Between pelvis and chest a robot turns about an upright axis and leans about a fore-and-aft one. This part links the two. Datum: the upright axis at the lower drive's output face.

- Lower output: 58 mm flange, pilot 18 mm, six M5 on 47 mm, three 4 mm pins. A 6 mm stop pin must point down from the part, 32.3 mm ahead.
- Leaning axis: 100 mm up. Its drive, 100 mm across, points backward from a mounting face 32 mm ahead, with six M5 on 86 mm. Its 58 mm output flange turns through this part, which must also clamp the 65 mm outer ring of the drive's output bearing.
- The chest's arm swings between 42 and 64 mm ahead. Its 6 mm pin, 6 mm proud and 32.3 mm above the leaning axis, must stop at 23° each way.
- A front bearing plate seats 66 mm ahead: M5 48 mm to each side at heights 11 and 35, 4 mm pins at 23.
- The chest's underside passes 63 mm from the leaning axis.
- Torque: 98 N m turning, 157 N m leaning.
- 30 a year.

The two axes must stay square under 157 N m, so I cut the part from one billet of 7075: a shallow tray 120 × 120 × 50 mm with an upright plate standing in it.

The tray's floor is 7 mm thick where it is screwed to the lower output, and pocketed from below to 2.5 mm beside it. Its side walls are 3 mm.

The upright plate holds the leaning drive: 9 mm under the screws, plus a 3.6 mm collar that centres the body. Its top is rounded to 60 mm about the leaning axis, so the chest clears it by 3 mm at every angle. A track 5.5 mm deep above that axis stops the chest's pin.

In front, two cheeks 19 mm wide reach forward past the swinging arm and take the bearing plate's screws and pins. An opening 78 mm wide through the lower part of the plate saves weight. The legs left beside it stand 99 mm apart, so 157 N m loads each with only 1.6 kN.

The part in build123d (millimetres):

```python
"""Waist block."""

import math
from dataclasses import dataclass, replace
from build123d import *

LEG_X = -25  # plane of knee and ankle, from the hip yaw axis
ROLL_Z = 100  # waist roll axis over the lower drive's output face
RANGE = {"hip roll": (-20, 40), "hip yaw": (-45, 45), "hip pitch": (-30, 110), "knee": (0, 135), "ankle pitch": (-39, 39),
         "ankle roll": (-15, 15), "shoulder pitch": (-160, 170), "shoulder roll": (-22, 140), "arm yaw": (-150, 150),
         "elbow": (-15, 162), "yaw": (-45, 45), "roll": (-20, 20)}
OVERRUN = {"yaw": 3, "roll": 3, "hip roll": 3, "hip yaw": 3, "hip pitch": 3, "knee": 2.5, "ankle pitch": 4, "ankle roll": 2,
           "elbow": 1}  # from the end of a range to its hard stop
LEAD_IN = 0.5
PIN_PRESS, PIN_PLAY = 0.02, 0.02  # dowel holes are reamed under size in the piece that keeps the pin, and over in the piece that comes off it
SEAT_UNDER = 0.1
PITCH = {2: 0.4, 2.5: 0.45, 3: 0.5, 4: 0.7, 5: 0.8, 6: 1, 8: 1.25, 10: 1}  # M10 is fine
CLEARANCE = {2: 2.4, 2.5: 2.9, 3: 3.4, 4: 4.5, 5: 5.5, 6: 6.6}
COUNTERBORE = {3: 6.2, 4: 7.8, 5: 9.8, 6: 11}
COUNTERSINK = 2.24  # ISO 10642 head, in diameters
BOARD_T = 1.6


@dataclass(frozen=True)
class Socket:
    """A right-angle power socket of the AMASS XT series; two stand side by side on each driver board."""
    number: str
    amps: int
    width: float
    height: float
    mouth: float  # from its pins
    plug: float  # what stands out of the mouth
    pitch: float
    hole: float
    inset: float  # of its pins, from the board's round edge
    spacing: float
    grams: float


XT30 = Socket("XT30PW-M", 15, width=10.2, height=5.2, mouth=13.1, plug=7, pitch=5, hole=1.9, inset=7, spacing=14.6, grams=3)
XT60 = Socket("XT60PW-M", 30, width=15.5, height=8.3, mouth=16.4, plug=8, pitch=7.2, hole=2.7, inset=7.5, spacing=16.8, grams=8)


@dataclass(frozen=True)
class Module:
    """A joint drive along Z: mounting face on z = 0, output flange below it, motor and driver above."""
    name: str
    front: str  # modules of one front share flange and output bearing
    frame: str  # modules of one frame share end shield, board and socket
    od: float
    rear_d: float  # of the motor's far end
    out: float  # flange face under the mounting face
    flange_d: float
    pilot_d: float
    dowel: tuple  # pins between flange and link: diameter, length
    roller: tuple  # crossed roller bearing: bore, outside, width
    bearing: tuple  # rotor bearings: number, bore, outside, width
    tube: tuple  # wire tube: outside, wall
    tube_seat: float  # outside of its bearing and seal
    link: tuple  # bolt circles: diameter, thread, count
    mount: tuple
    boss: tuple
    ring: tuple  # clamps the ring gear between both housings
    lid: tuple
    keys: tuple  # pins between ring gear and housing: circle, diameter, length, count
    boss_d: float  # the reducer's output boss
    boss_t: float
    ring_d: float
    spigot_d: float
    teeth_d: float  # pitch circle of the ring
    stub: tuple  # rotor shaft in the reducer's input: diameter, across its two flats
    grip: float  # its length
    wall: float  # between gears and motor
    lead_r: float  # phase leads, from the axis
    ring_z: float
    ring_w: float
    motor: tuple  # outside, stack, length over windings, air gap diameter, rotor bore, bare rim
    winding: tuple  # N m all day, rpm at 48 V, connection, phase lead diameter
    socket: Socket
    board_screw: float
    cover_d: float  # crown of the rear cover
    cover_h: float
    rating: tuple  # N m rated, N m peak
    grams: tuple  # stator, rotor, ring gear, output member, input member
    finish: tuple  # housing, cover
    wave: int = 0  # ratio of a strain wave set
    collar: tuple = ()  # on a flexspline whose boss is too slim to clamp the output bearing: diameter, thickness
    teeth: int = 0  # of a planetary set's ring, which all its stages share
    stages: tuple = ()  # from the motor on: teeth of the sun, width
    like: object = None  # the module whose motor and cover it has

    ratio = property(lambda m: m.wave or round(math.prod(1 + m.teeth / sun for sun, _ in m.stages), 1))
    speed = property(lambda m: int(6 * m.winding[1] / m.ratio))  # degrees a second
    boss_z = property(lambda m: m.roller[2] - SEAT_UNDER)
    motor_z = property(lambda m: m.ring_z + m.ring_w)
    # The motor end counts from motor_z, the face of the motor housing
    overhang = property(lambda m: (m.motor[2] - m.motor[1]) / 2)
    stack_z = property(lambda m: m.wall + 1 + m.overhang)
    shield_z = property(lambda m: m.wall + m.motor[2] + 3.5)
    board_z = property(lambda m: m.shield_z + POST_H)
    parts_z = property(lambda m: m.board_z + BOARD_T)
    band_z = property(lambda m: m.shield_z + 5)
    length = property(lambda m: m.shield_z + m.cover_h)
    cover_bore = property(lambda m: m.cover_d - 2 * COVER_WALL)
    board_d = property(lambda m: m.cover_bore - 0.4)
    pins_x = property(lambda m: m.board_d / 2 - m.socket.inset)
    tongue_x = property(lambda m: m.pins_x + m.socket.mouth - 0.5)  # the board's tongue carries the sockets out through the cover
    banded = property(lambda m: m.ring[0] > m.ring_d)  # its screws pass outside the ring gear, through a band of the gear housing
    plate = property(lambda m: m.out - 1)  # thickness of the bracket that carries it


GREY, BRIGHT, BLACK = "#74777d anodised", "aluminium", "#1b1b1e anodised"
ARM = Module("Arm", "Small", "Small", od=66, rear_d=66, out=6, flange_d=36, pilot_d=10, dowel=(2.5, 10), roller=(25, 41, 8), bearing=(6800, 10, 19, 5),
             tube=(4, 0.8), tube_seat=8, keys=(54, 3, 10, 2),
             link=(29, 3, 6), mount=(54, 4, 4), boss=(19, 3, 6), ring=(54, 3, 6), lid=(60, 2.5, 4), boss_d=28, boss_t=6, ring_d=60, spigot_d=62,
             teeth_d=43.2, stub=(9.5, 8.5), grip=4, wall=6, lead_r=21.5, wave=100, ring_z=29.5, ring_w=6.5, motor=(50, 14, 22, 35, 26, 1.6),
             winding=(0.42, 3800, "star", 1.4), socket=XT30, board_screw=2, cover_d=55, cover_h=19, rating=(24, 54),
             grams=(113, 49, 75, 30, 45), finish=(BLACK, BLACK))
YAW = Module("Yaw", "Middle", "Middle", od=100, rear_d=100, out=10, flange_d=58, pilot_d=18, dowel=(4, 14), roller=(40, 65, 10), bearing=(6802, 15, 24, 5),
             tube=(6, 0.8), tube_seat=10, keys=(78, 4, 8, 3),
             link=(47, 5, 6), mount=(86, 5, 6), boss=(30, 4, 8), ring=(94, 3, 6), lid=(93, 3, 6), boss_d=44, boss_t=7, ring_d=85, spigot_d=85,
             teeth_d=63.5, stub=(12, 11), grip=8, wall=7, lead_r=36, wave=50, ring_z=32, ring_w=10, motor=(85, 13, 24, 63, 51, 2.2),
             winding=(1.4, 2400, "star", 2), socket=XT60, board_screw=2.5, cover_d=85, cover_h=18, rating=(39, 98),
             grams=(334, 120, 210, 84, 126), finish=(GREY, BRIGHT))
HIP = replace(YAW, name="Hip", wave=0, teeth=96, teeth_d=67.2, stages=((24, 8), (24, 19.5)), ring_z=16.5, ring_w=29.5, motor=(85, 23, 34, 63, 51, 2.2),
              winding=(2.4, 1600, "star", 2), cover_h=26, rating=(55, 154), grams=(464, 191, 330, 217, 7))
HIP_FRONT = dict(front="Hip", roller=(50, 80, 13), mount=(90, 5, 6), link=(44, 5, 6), boss=(28, 5, 6), boss_t=8)
HIP_YAW = replace(YAW, name="Hip yaw", like=YAW, **HIP_FRONT, collar=(56, 5), ring_z=35, grams=(334, 120, 210, 115, 126))
HIP_ROLL = replace(HIP, name="Hip roll", like=HIP, **HIP_FRONT, boss_d=56, ring_z=20.5, teeth=84, stages=((30, 8), (36, 5), (36, 13.5)), rating=(89, 180),
                   grams=(464, 191, 330, 270, 22))
COVER_WALL = 1.5
POST_H = 6
STOP_PINS = {**dict.fromkeys(("Middle", "Hip"), (32.3, 6, 16, 10)), "Small": (34.3, 4, 14, 10)}  # from the axis, diameter, length, depth in the link
STOP_PLAY = 0.3
CUP_BACK = 66  # hip roll flange behind the yaw axis
CUP_FLOOR = -36
BLOCK_R, BLOCK_H = 60, 50
BLOCK_Y = (-66, 54)
WAIST_PLATE_T = 10
YOKE_Y = (-64, -42)
SLOT = 34  # between the thigh's cheeks
POCKET_FLOOR = 2.5
SLOT_IN = LEG_X - SLOT / 2
ELBOW_X = -34
WAY = {"+x": (1, 0, 0), "-x": (-1, 0, 0), "+y": (0, 1, 0), "-y": (0, -1, 0), "+z": (0, 0, 1), "-z": (0, 0, -1)}
DOWN = (Align.CENTER, Align.CENTER, Align.MAX)
CUT = Mode.SUBTRACT
FLIP = Rot(180, 0, 0)


def at(x, y, z, way="+z", clock=None):
    """A place whose Z points along way and whose X points along clock."""
    return Plane((x, y, z), x_dir=WAY[clock or ("+y" if "x" in way else "+x")], z_dir=WAY[way]).location


def polar(r, degrees, x=0, y=0):
    return x + r * math.cos(math.radians(degrees)), y + r * math.sin(math.radians(degrees))


def circle_of(d, count, z=0, half=False):
    return [Rot(0, 0, 360 * (k + half / 2) / count) * Pos(d / 2, 0, z) for k in range(count)]


def closed(corners):
    """The face inside corners that are a point or the three points of an arc, with straight lines between them."""
    edges = []
    for this, following in zip(corners, corners[1:] + corners[:1]):
        if len(this) == 3:
            edges.append(Edge.make_three_point_arc(*this))
        if (following[0] - this[-1]).length > 1e-6:
            edges.append(Edge.make_line(this[-1], following[0]))
    return Face(Wire(edges))


def outline(points):
    """A polygon of (u, v) or (u, v, corner radius)."""
    corners = []
    for k, point in enumerate(points):
        p = Vector(*point[:2])
        a, b = ((Vector(*points[i % len(points)][:2]) - p).normalized() for i in (k - 1, k + 1))
        r, half = point[2] if len(point) > 2 else 0, math.acos(max(-1, a.dot(b))) / 2
        corners.append([p + a * (r / math.tan(half)), p + (a + b).normalized() * (r / math.sin(half) - r), p + b * (r / math.tan(half))] if r else [p])
    return closed(corners)


def tangent(first, second):
    """The direction in which a belt's run from one wheel to the next faces."""
    (u0, v0, r0), (u1, v1, r1) = first, second
    return math.degrees(math.atan2(v1 - v0, u1 - u0) - math.acos((r0 - r1) / math.hypot(u1 - u0, v1 - v0)))


def belt(wheels):
    """The outline of a belt laid anticlockwise round wheels (u, v, radius); a negative radius makes a hollow."""
    normals, corners = [tangent(*pair) for pair in zip(wheels, wheels[1:] + wheels[:1])], []
    for k, (u, v, r) in enumerate(wheels):
        sweep = (normals[k] - normals[k - 1]) % 360 - 360 * (r < 0)
        corners.append([Vector(*polar(r, normals[k - 1] + sweep * t, u, v)) for t in ((0, 0.5, 1) if r else (0,))])
    return closed(corners)


def both_sides(points):
    return points + [(-p[0], *p[1:]) for p in reversed(points)]


def oblong(u0, u1, v0, v1, r=0):
    return outline([(u0, v0, r), (u1, v0, r), (u1, v1, r), (u0, v1, r)])


def pad(axis, start, end, sketch, mode=Mode.ADD):
    """Extrudes along an axis; the sketch's u and v are the other two of x, y, z."""
    plane = {"x": Plane.YZ.offset(start), "y": Plane.XZ.offset(-start), "z": Plane.XY.offset(start)}[axis]
    extrude(sketch.moved(plane.location), amount=end - start, dir=WAY["+" + axis], mode=mode)


def chamfered(profile):
    """The points of a profile of (r, z) or (r, z, chamfer)."""
    points = []
    for k, (r, z, *c) in enumerate(profile):
        for r1, z1, *_ in (profile[k - 1], profile[(k + 1) % len(profile)]) if c else ():
            f = c[0] / math.hypot(r1 - r, z1 - z)
            points.append((r + f * (r1 - r), z + f * (z1 - z)))
        if not c:
            points.append((r, z))
    return points


def turn(profile, place=Location(), mode=Mode.ADD):
    revolve(outline(chamfered(profile)).moved(place * Plane.XZ.location), Axis.Z.located(place), mode=mode)


def sunken(places, depth):
    return [p * Pos(0, 0, -depth) for p in places]


def drill(places, d, depth):
    with Locations(*places):
        Cylinder(d / 2, depth, align=DOWN, mode=CUT)


def tap(places, m, depth, through=False):
    drill(places, m, depth)
    if not through:
        drill(places, m - PITCH[m], depth + 3 * PITCH[m])


def countersink(places, m, depth):
    for p in places:
        seat(p, CLEARANCE[m], depth, (COUNTERSINK * m - CLEARANCE[m]) / 2)


def seat(place, d, depth, lead=LEAD_IN):
    """A bore with a lead-in."""
    turn([(0, 0), (d / 2 + lead, 0), (d / 2, -lead), (d / 2, -depth), (0, -depth)], place, CUT)


def arc_slot(place, r, end_r, half, depth):
    """A slot on the radius r, half degrees to each side of X."""
    ends = [[Vector(*polar(end_r, s * half + a, *polar(r, s * half))) for a in angles] for s, angles in ((1, (0, 90, 180)), (-1, (180, 270, 360)))]
    slot = closed([ends[0], [ends[0][2], Vector(r - end_r, 0), ends[1][0]], ends[1], [ends[1][2], Vector(r + end_r, 0), ends[0][0]]])
    extrude(slot.moved(place), amount=depth, dir=-Plane(place).z_dir, mode=CUT)


def mount_holes(m, drive):
    return [drive * p * FLIP for p in circle_of(m.mount[0], m.mount[2], -m.plate, half=True)]


def link_holes(m, drive, grip):
    return [drive * p * FLIP for p in circle_of(m.link[0], m.link[2], -m.out - grip, half=True)]


def link_pins(m, face):
    """Three hardened pins carry the peak torque without the screws' friction."""
    return [face * p for p in circle_of((m.like or m).link[0], 3)]


def drive_seat(m, drive, collar):
    """Receives a module: pilot for its housing, a lip that clamps its output bearing, and its bolt circle."""
    if collar:
        seat(drive * Pos(0, 0, collar), m.od, collar)
    drill([drive], m.flange_d + 1.5, m.plate)
    if m.front == "Hip":  # clear of the inner ring and its seal
        drill([drive], m.roller[1] - 8, 0.5)
    countersink(mount_holes(m, drive), m.mount[1], m.plate)


def output_seat(m, drive, thickness, grip):
    """Goes on a module's flange: pilot bore, pin holes and bolt circle."""
    face = drive * Pos(0, 0, -m.out)
    seat(face, m.pilot_d, thickness)
    drill(link_pins(m, face), m.dowel[0] + PIN_PLAY, thickness)
    drill(link_holes(m, drive, thickness), CLEARANCE[m.link[1]], thickness)
    if thickness > grip:
        drill(link_holes(m, drive, thickness), COUNTERBORE[m.link[1]], thickness - grip)


WAIST_YAW_DRIVE = at(0, 0, -YAW.out, "-z", "+y")
WAIST_ROLL_DRIVE = at(0, YOKE_Y[1] + YAW.out, 0, "+y")
HIP_ROLL_DRIVE = at(0, CUP_BACK + HIP_ROLL.out, 0, "+y")
HIP_YAW_DRIVE = at(0, 0, CUP_FLOOR)
HIP_PITCH_DRIVE = at(SLOT_IN + HIP.out, 0, 0, "+x", "-z")
ELBOW_DRIVE = at(ELBOW_X, 0, 0, "+x", "+z")
LINK_GRIP = {"Small": 5, "Shoulder": 6, "Middle": 7, "Hip": 7, "Large": 3.5}  # metal under the heads of a flange's screws
STOPS = {"yaw": (YAW, WAIST_YAW_DRIVE, 180), "roll": (YAW, WAIST_ROLL_DRIVE, -90), "hip roll": (HIP_ROLL, HIP_ROLL_DRIVE, 90), "hip yaw": (HIP_YAW, HIP_YAW_DRIVE, 180),
         "hip pitch": (HIP, HIP_PITCH_DRIVE, sum(RANGE["hip pitch"]) / 2), "elbow": (ARM, ELBOW_DRIVE, 193)}


def on_output(m, drive, thickness):
    output_seat(m, drive, thickness, LINK_GRIP[m.front])


def stop_pin(name):
    m, drive, angle = STOPS[name]
    return drive * Rot(0, 0, angle) * Pos(STOP_PINS[m.front][0], 0, -m.out)


def stop_hole(name, centre=Location()):
    _, d, _, depth = STOP_PINS[STOPS[name][0].front]
    drill([centre * stop_pin(name)], d - PIN_PRESS, depth)


def stop_track(name, centre=Location()):
    (m, drive, angle), (low, high) = STOPS[name], RANGE[name]
    r, d, length, depth = STOP_PINS[m.front]
    face = centre * drive * Rot(0, 0, angle - (low + high) / 2) * Pos(0, 0, -m.plate) * FLIP
    arc_slot(face, r, d / 2 + STOP_PLAY, (high - low) / 2 + OVERRUN[name] - math.degrees(STOP_PLAY / r), length - depth - 0.5)


WAIST_PLATE_FRONT = BLOCK_Y[0] - WAIST_PLATE_T
WAIST_PLATE_SCREWS = [at(x, WAIST_PLATE_FRONT, z, "-y") for x in (-48, 48) for z in (11, 35)]
WAIST_DOWELS = [at(x, BLOCK_Y[0], 23, "-y") for x in (-48, 48)]


def tombstone(r):
    return belt([(-r, 0, 0), (r, 0, 0), (0, ROLL_Z, r)])


front, collar, floor = YOKE_Y[1] + 1, 3.6, LINK_GRIP["Middle"]
back = front + YAW.plate + collar
with BuildPart() as block:
    pad("y", *BLOCK_Y, oblong(-BLOCK_R, BLOCK_R, 0, BLOCK_H))
    pad("y", front, back, tombstone(BLOCK_R))
    pad("y", back, BLOCK_Y[1], oblong(3 - BLOCK_R, BLOCK_R - 3, floor, ROLL_Z, 11), CUT)
    pad("y", BLOCK_Y[0], front, oblong(-41, 41, 4, ROLL_Z, 9), CUT)
    pad("y", *BLOCK_Y, oblong(-39, 39, 14, 40, 11), CUT)
    pad("z", 0, floor - POCKET_FLOOR, belt([*both_sides([(36, -20, 7), (49, -20, 7), (49, 43, 7)]), (0, 0, -32)]), CUT)
    drive_seat(YAW, Pos(0, 0, ROLL_Z) * WAIST_ROLL_DRIVE, collar)
    stop_track("roll", Pos(0, 0, ROLL_Z))
    on_output(YAW, WAIST_YAW_DRIVE * Rot(0, 0, 90), floor)
    stop_hole("yaw")
    tap(sunken(WAIST_PLATE_SCREWS, WAIST_PLATE_T), 5, 13)
    drill(WAIST_DOWELS, 4 - PIN_PRESS, 7)

result = block.part
```
